In a massage robot's head the roller can float upward, and a proximity switch watches a steel flag that rises with it. This part fixes the switch to the head's plate.

Distances run back from the flag's face and down from the plate's underside.

- Switch: M12 × 1, 55 mm long, axis level and 50.3 mm down, sensing face 2 mm from the flag. Its range is 4 mm.
- Two nuts, 17 mm across flats and 4 thick, clamp it.
- The plate has M4 threads 30.2 and 42.2 mm back, directly above the switch's axis.
- A motor 36 mm across lies alongside. Its axis is 26 mm to one side and rises to 80.3 mm down.
- A 20 N knock during fitting may move the switch by 0.5 mm at most.
- Enclosed, with traces of oil.

Production: 20 a year.

A plain angle does the job: one leg under the plate, one hanging down with the switch through it. It is laser cut from 2.28 mm DC01 sheet, bent once and zinc plated.

The strip is 22 mm wide, so the nuts, 19.6 mm over their corners, bear fully. The hanging leg stands about 16 mm behind the flag, which leaves room for the front nut. Its 12.4 mm hole lets the switch slide until the 2 mm gap is right, and the nuts then lock it.

The leg ends 12 mm below the switch's axis, 62.3 mm under the plate. At the top of the motor's travel it still clears the motor by about 5 mm.

A 20 N knock at the switch bends the leg by FL³/3EI = 0.19 mm and stresses it to 53 MPa, so it springs back. The top leg's give up to its first screw adds about 0.1 mm. Two 4.5 mm holes take the M4 screws and stop it from turning.

The model, in build123d:

```python
"""Switch holder, drawn in the head's frame.

z points up, and the plate's underside lies at z = -15.7; back is toward -x, and the flag's face lies at x = -9.76. The motor's axis is at y = 0.
"""

from collections import namedtuple
from math import cos, radians, sin
from build123d import *

CLEAR = {2.5: 2.9, 3: 3.4, 4: 4.5, 5: 5.5, 6: 6.6, 8: 9, 10: 11}
BRACKET = 2.28
SLAB = 12.7
Profile = namedtuple("Profile", "plane start heading moves t")  # a move is a length, or (radius, degrees to the left)


def polar(radius, angle, centre=Vector()):
    return centre + Vector(radius * cos(radians(angle)), radius * sin(radians(angle)))


SENSOR_H = 27
HEAD_DROP = 24
PLATE_Z = HEAD_DROP - SENSOR_H - SLAB
FLOAT_SWITCH = (12, 55)
SWITCH_Y = -26
SWITCH_Z = -66
HOLDER_X, HOLDER_WIDE, HOLDER_BEND, HOLDER_SCREWS = -26, 22, 5, (-40, -52)
SWITCH_HOLDER = Profile(Plane.XZ, Vector(HOLDER_X, SWITCH_Z - 12), 90, [PLATE_Z - SWITCH_Z + 12 - HOLDER_BEND, (HOLDER_BEND, 90), 28], BRACKET)
UP = (0, 0, 1)
DOWN = (0, 0, -1)
RIGHT = (1, 0, 0)
HANGING = (Align.CENTER, Align.CENTER, Align.MAX)


def aim(point, way=UP):
    """A place whose z points that way: out of a hole, or toward a screw's head."""
    return Location(Plane(Vector(point), z_dir=way))


def drill(d, depth, spots):
    with Locations(*spots):
        Cylinder(d / 2, depth, align=HANGING, mode=Mode.SUBTRACT)


def trace(profile, offset=0.0):
    """The straights and arcs of a bent sheet, offset to the left, in its own plane."""
    at, heading, edges = profile.start, profile.heading, []
    for move in profile.moves:
        if isinstance(move, tuple):
            radius, turn = move
            side = 1 if turn > 0 else -1
            centre = polar(radius, heading + 90 * side, at)
            edges.append(Edge.make_three_point_arc(*(polar(radius - side * offset, heading - 90 * side + turn * f, centre) for f in (0, 0.5, 1))))
            at, heading = polar(radius, heading - 90 * side + turn, centre), heading + turn
        else:
            end = polar(move, heading, at)
            edges.append(Edge.make_line(polar(offset, heading + 90, at), polar(offset, heading + 90, end)))
            at = end
    return edges


def bent_section(profile):
    near, far = trace(profile), trace(profile, profile.t)
    return profile.plane * Face(Wire([*near, *far, Edge.make_line(near[0] @ 0, far[0] @ 0), Edge.make_line(near[-1] @ 1, far[-1] @ 1)]))


def on_switch(x, way=RIGHT):
    return aim((x, SWITCH_Y, SWITCH_Z), way)


HOLDER_SPOTS = [aim((x, SWITCH_Y, PLATE_Z - BRACKET), DOWN) for x in HOLDER_SCREWS]

with BuildPart() as holder:
    extrude(Pos(0, SWITCH_Y, 0) * bent_section(SWITCH_HOLDER), HOLDER_WIDE / 2, both=True)
    drill(CLEAR[4], BRACKET, HOLDER_SPOTS)
    drill(FLOAT_SWITCH[0] + 0.4, BRACKET, [on_switch(HOLDER_X)])

result = holder.part
```
